The right upper arm of a small humanoid hangs on the shoulder motor's horn and holds the elbow's servo. Datum: the shoulder axis, which runs fore and aft, in the arm's middle plane.

The horn is a 25 mm disc, its face 19.5 mm behind the datum, with four plain 2.7 mm holes on a 19 mm circle. Its centre screw must be reached from the front. The elbow axis runs across, 72.7 mm below. The elbow joint's middle is 4.3 mm outboard, and its fork's cheeks, round at 21 mm radius, start 22.75 mm to each side and are 4.5 mm thick. The servo, 24.7 x 45.2 x 35 mm, stands tail up, axis 10.1 mm from its lower end, output face 17.2 mm inboard of that middle; on its back, in line with the elbow axis, is a post with an 8.07 x 2.8 mm collar. Two 2 mm screws enter that back 8.3 mm above the axis, 10.2 mm to the front and to the rear of it. The servo's plug goes in there too, 15.5 mm above the axis and 5.6 mm to the rear, and its flat lead, 1.5 mm thick, leaves at the rear. A like lead, for the forearm's twist servo, runs down the arm's back. Both are tied to the arm.

Worst load: 26 N sideways on the hand, 197 mm from the elbow, with the elbow bent forward. Fifty a year.

That push twists the arm by 26 N x 0.197 m = 5.1 N m, and the twist enters through the elbow servo's case. Two case screws near the axis wouldn't hold it alone. So the servo's tail reaches up into the arm and is gripped there between two 2.4 mm ribs.

The arm is a box 40 x 40 mm. Its sides are 2 mm thick, and 3 mm in a band above the ribs, where the servo's opening weakens them. The pocket's corners are rounded to 2 mm, like the servo's, to keep stress down. The servo goes in through the inner side, which also has a round recess for the fork's cheek.

The horn sits in a shallow seat on a 4.5 mm flange, backed by a boss with four heat-set M2.5 inserts. A 7.4 mm hole through the front lets a key reach its centre screw. I print the arm in ABS on its outer side, so that the layers run along it and ring the servo.

The model, in CadQuery:

```python
"""Right upper arm."""

import math
import cadquery as cq

X = cq.Vector(1, 0, 0)
Y = cq.Vector(0, 1, 0)
Z = cq.Vector(0, 0, 1)
UPPER_ARM_L, FOREARM_OUT = 72.7, 4.3  # shoulder to elbow; the forearm's axis lies this far outside the upper arm's
FIT = 0.2
LEAD_IN = 0.5
M2 = (2.4, 4.5)
INSERT_M2_5 = (2.5, 3.5, 4)
WALL, SKIN, SHELL = 2.4, 1.6, 1.2  # walls that seat something; plain walls of legs and frame; those of arms, trays and covers
BRACE, BRACE_R = 4, 1.5  # the crossed bars in a link's windows, and the corners between them
ZIP_W, ZIP_T, ZIP_HEAD, ZIP_ROOM = 2.5, 1, (3.6, 4.7, 5), 5.4  # cable tie 2.5 x 100, and the room for its head
ZIP_BAR, ZIP_OFF, ZIP_EAR = (2.4, 4.6), 2.8, 1.2  # the bar that it is drawn round, its distance from a wall, the ears that keep it on
LEAD_D = 1.5  # a bus lead is flat: three cores of 22 AWG
BEND = 3.5
SERVO_L, SERVO_W, SERVO_H, SERVO_NOSE, SERVO_R = 45.2, 24.7, 35, 10.1, 2
CASE_FACE = 17.2
CASE_BACK = CASE_FACE - SERVO_H
CASE_SCREWS = [(y, z) for z in (8.3, 32.7) for y in (-10.2, 10.2)]  # in the servo's back
CASE_GRIP = 1.4
HORN_D = 25
HORN_OUTER_PCD = 19
HORN_EYE = 7.4
SOCKET_Z = 15.5
SOCKET_DEPTH = 11
PLUG_L = 8
SLOT_W, SLOT_Z, GROOVE_W = 22.4, (11.5, 27.5), 7  # a finger's way to the plug through the holder, and the lead's way out
PLUG_TOP = CASE_BACK + SOCKET_DEPTH - PLUG_L
LANE_X = PLUG_TOP - BEND * LEAD_D  # the leads lie in the holders' slots
IDLER_SEAT = 8
IDLER_CHAMFER = 0.3
HOLDER_W = 30.7
HOLDER_BACK = -20.6
HOLDER_WALL = 2.8
FORK_IN = 45.5
FORK_TOP = 21
FORK_BASE = 4.5
FORK_RIM = 4
VENT = (26, 34, 4)  # only the 34 is used here: the length of the cut that thins the holder's walls beside the servo, and runs out above them
HORN_SEAT = 0.5  # depth of the horn's round seat
ARM_W, ARM_TOP, ARM_END, ARM_FLANGE_D = 40, 21, 54.5, 42
ARM_DEPTH, ARM_BOSS, ARM_FLANGE_T, ARM_SIDE = 40, (26, 7), 4.5, 2  # the sides are thicker for their windows
ARM_LAND = 31.8  # above the elbow axis: a rib on each side holds the servo's tail against a push on the bent arm
ARM_BAND = (3, 7)  # from those ribs upward the sides are thicker, round the corners of the servo's opening: thickness, height
ARM_WINDOW, ARM_TIE = ((-16, 13), (-30, 16)), (-14, -30.5)  # in both sides; the twist servo's lead is tied to the back
ELBOW_TOP = 22.7
ELBOW_GAP = 1


def span(size, centre=0):
    return centre - size / 2, centre + size / 2


def circle_of_four(diameter, start=45):
    return [(diameter / 2 * math.cos(a), diameter / 2 * math.sin(a)) for a in (math.radians(start + 90 * k) for k in range(4))]


def block(xs, ys, zs, frame="XY"):
    """A cuboid between two values on each axis."""
    return (
        cq.Workplane(frame)
        .transformed(offset=(min(xs), min(ys), min(zs)))
        .box(*(abs(b - a) for a, b in (xs, ys, zs)), centered=False)
    )


def braced_window(x, area, depth):
    """A window with two crossed bars, from x onward."""
    (left, right), (low, high) = area
    width, height = right - left, high - low
    angle = math.degrees(math.atan2(height, width))
    sketch = (
        cq.Sketch()
        .rect(width, height)
        .rect(width + height, BRACE, angle=angle, mode="s")
        .rect(width + height, BRACE, angle=-angle, mode="s")
        .vertices()
        .fillet(BRACE_R)
    )
    return cq.Workplane("YZ", origin=(x, (left + right) / 2, (low + high) / 2)).placeSketch(sketch).extrude(depth)


def round_nose(x, width, radius, top, length):
    """A prism along X, flat at its top and sides and round below."""
    side = width / 2
    corner = -math.sqrt(radius**2 - side**2)
    return (
        cq.Workplane("YZ", origin=(x, 0, 0))
        .moveTo(side, top)
        .lineTo(side, corner)
        .threePointArc((0, -radius), (-side, corner))
        .lineTo(-side, top)
        .close()
        .extrude(length)
    )


def servo_room(radius):
    """The servo's pocket, with a lead-in at its mouth. Its corners are round where a push on the bent arm twists the servo in it."""
    sketch = cq.Sketch().rect(SERVO_W + 2 * FIT, SERVO_L + 2 * FIT).vertices().fillet(radius)
    middle = SERVO_L / 2 - SERVO_NOSE
    room = cq.Workplane("YZ", origin=(CASE_BACK, 0, middle)).placeSketch(sketch).extrude(SERVO_H)
    mouth = cq.Workplane("YZ", origin=(CASE_FACE - LEAD_IN, 0, middle)).placeSketch(sketch).extrude(LEAD_IN, taper=-45)
    return room.union(mouth)


def case_screw_holes(screws=CASE_SCREWS, counterbore=HOLDER_WALL):
    """Clearance holes from the heads' seats onward, and counterbores back from them."""
    seat = (CASE_BACK - CASE_GRIP, 0, 0)
    shanks = cq.Workplane("YZ", origin=seat).pushPoints(screws).circle(M2[0] / 2).extrude(CASE_GRIP)
    heads = cq.Workplane("YZ", origin=seat).pushPoints(screws).circle(M2[1] / 2).extrude(-counterbore)
    return shanks.union(heads)


def plug_slot():
    return block((HOLDER_BACK, CASE_BACK), span(SLOT_W), SLOT_Z)


ZIP_X = (LEAD_D / 2, LEAD_D / 2 + ZIP_BAR[0])


def zip_frame(origin, along, toward=X):
    """A cable tie's frame: origin amid the leads, Y along them, X toward the bar that they are tied to."""
    return cq.Plane(origin, toward, toward.cross(along))


def zip_tab(frame):
    """The bar stands out of a wall, with ears at its end."""
    bar = block(ZIP_X, (-ZIP_OFF - SKIN, ZIP_W), span(ZIP_BAR[1]), frame)
    ears = block(ZIP_X, (ZIP_W, ZIP_W + ZIP_EAR), span(ZIP_BAR[1] + 2 * ZIP_T), frame)
    return bar.union(ears)


def zip_eye(body, frame):
    """The bar lies in a wall between two slots, with room behind it for the tie's head."""
    across, along = span(ZIP_BAR[1] + 2 * (ZIP_T + 1)), span(ZIP_ROOM)
    return (
        body.cut(block((-ZIP_X[0] - ZIP_T, ZIP_X[1]), span(ZIP_W + 1), across, frame))
        .union(block(ZIP_X, along, span(ZIP_BAR[1]), frame))
        .cut(block((ZIP_X[1], ZIP_X[1] + ZIP_HEAD[0] + FIT), along, across, frame))
    )


def lead_groove():
    """A groove takes the lead from the plug's slot to a tab on the holder's wall."""
    return block((HOLDER_BACK, LANE_X + ZIP_X[0]), (0, HOLDER_W / 2), span(GROOVE_W, SOCKET_Z))


def idler_seat():
    seat = cq.Workplane("YZ", origin=(CASE_BACK, 0, 0)).circle(IDLER_SEAT / 2).extrude(-HOLDER_WALL)
    chamfer = cq.Solid.makeCone(IDLER_SEAT / 2 + IDLER_CHAMFER, IDLER_SEAT / 2, IDLER_CHAMFER, cq.Vector(CASE_BACK, 0, 0), -X)
    return seat.union(cq.Workplane(obj=chamfer))


def wall_relief(way, wall):
    """Thins the holder's wall at +Y (1) or -Y (-1) from inside, between two lands for the servo."""
    return block((CASE_BACK + FORK_RIM, CASE_FACE), (way * (HOLDER_W / 2 - wall), 0), span(VENT[1], SERVO_L / 2 - SERVO_NOSE))


def back_zip(x, depth, z):
    """For leads that run down a link's back."""
    return zip_frame((x, depth / 2 + LEAD_D / 2, z), -Z, -Y)


def on_back(depth=0):
    """A workplane on the arm's back, or this deep in it, that looks forward."""
    return cq.Workplane("XZ", origin=(0, ARM_DEPTH / 2 - depth, 0))


ELBOW = (-FOREARM_OUT, 0, -UPPER_ARM_L)  # in the upper arm
EXIT_ZIP = zip_frame((LANE_X, HOLDER_W / 2 + ZIP_OFF, SOCKET_Z), Y)
ARM_ZIP = back_zip(ARM_TIE[0], ARM_DEPTH, ARM_TIE[1])
ARM_HORN_SCREWS = circle_of_four(HORN_OUTER_PCD, 0)


def make_right_upper_arm():
    """Origin on the shoulder axis. The horn sits on its back; the hole in front leads a driver to the spline's screw."""
    arm = block(span(ARM_W), span(ARM_DEPTH), (-ARM_END, ARM_TOP))
    # the elbow's holder, round at its nose
    arm = arm.union(round_nose(HOLDER_BACK, HOLDER_W, FORK_TOP, ELBOW_TOP, CASE_FACE - HOLDER_BACK).translate(ELBOW))
    arm = arm.cut(block(span(ARM_W - 2 * ARM_SIDE), span(ARM_DEPTH - 2 * SHELL), (ELBOW_TOP + SHELL - UPPER_ARM_L, ARM_TOP - SHELL)))
    arm = arm.cut(braced_window(-ARM_W / 2, ARM_WINDOW, ARM_W))
    arm = arm.union(on_back().circle(ARM_FLANGE_D / 2).extrude(ARM_FLANGE_T))
    arm = arm.union(block(span(ARM_W), (ARM_DEPTH / 2 - ARM_FLANGE_T, ARM_DEPTH / 2), (-ARM_BOSS[0] / 2, ARM_TOP)))
    arm = arm.union(on_back().circle(ARM_BOSS[0] / 2).extrude(ARM_BOSS[1]))
    arm = arm.cut(
        block((ARM_SIDE - ARM_W / 2, CASE_FACE - FOREARM_OUT - SHELL), span(ARM_DEPTH - 2 * SHELL), (SKIN - ARM_END, ARM_WINDOW[1][0]))
    )
    land = ARM_LAND - UPPER_ARM_L
    for way in (-1, 1):
        arm = arm.union(block((way * (ARM_W / 2 - ARM_BAND[0]), way * ARM_W / 2), span(ARM_DEPTH), (land, land + ARM_BAND[1])))
    # the holder is hollow under the servo
    arm = arm.cut(
        round_nose(CASE_BACK, HOLDER_W - 2 * SHELL, FORK_TOP - SHELL, -SERVO_NOSE - FIT - SHELL, SERVO_H).translate(ELBOW)
    )

    room = servo_room(SERVO_R).translate(ELBOW)
    arm = arm.cut(room)  # the servo's tail stands 2 mm out of the arm's side
    arm = arm.cut(case_screw_holes(CASE_SCREWS[:2]).translate(ELBOW))
    arm = arm.cut(room.translate((SERVO_H, 0, 0)))  # its way in, through the inner side
    for way in (-1, 1):
        arm = arm.cut(wall_relief(way, SHELL).translate(ELBOW))
        rib = block(span(ARM_W, FOREARM_OUT), (way * (SERVO_W / 2 + FIT), way * ARM_DEPTH / 2), span(WALL, ARM_LAND))
        arm = arm.union(rib.translate(ELBOW))
    arm = arm.cut(idler_seat().translate(ELBOW))
    arm = arm.cut(plug_slot().translate(ELBOW))
    arm = arm.cut(lead_groove().translate(ELBOW))
    arm = arm.union(zip_tab(EXIT_ZIP).translate(ELBOW))
    # room for the inner cheek
    cheek = cq.Workplane("YZ", origin=(FORK_IN / 2 - ELBOW_GAP, 0, 0)).circle(FORK_TOP + ELBOW_GAP).extrude(FORK_BASE)
    arm = arm.cut(cheek.translate(ELBOW))

    arm = arm.cut(on_back().circle(HORN_D / 2 + FIT).extrude(HORN_SEAT))
    arm = arm.cut(on_back().circle(HORN_EYE / 2).extrude(ARM_DEPTH))
    arm = arm.cut(on_back(HORN_SEAT).pushPoints(ARM_HORN_SCREWS).circle(INSERT_M2_5[1] / 2).extrude(ARM_BOSS[1]))
    return zip_eye(arm, ARM_ZIP)


result = make_right_upper_arm()
```
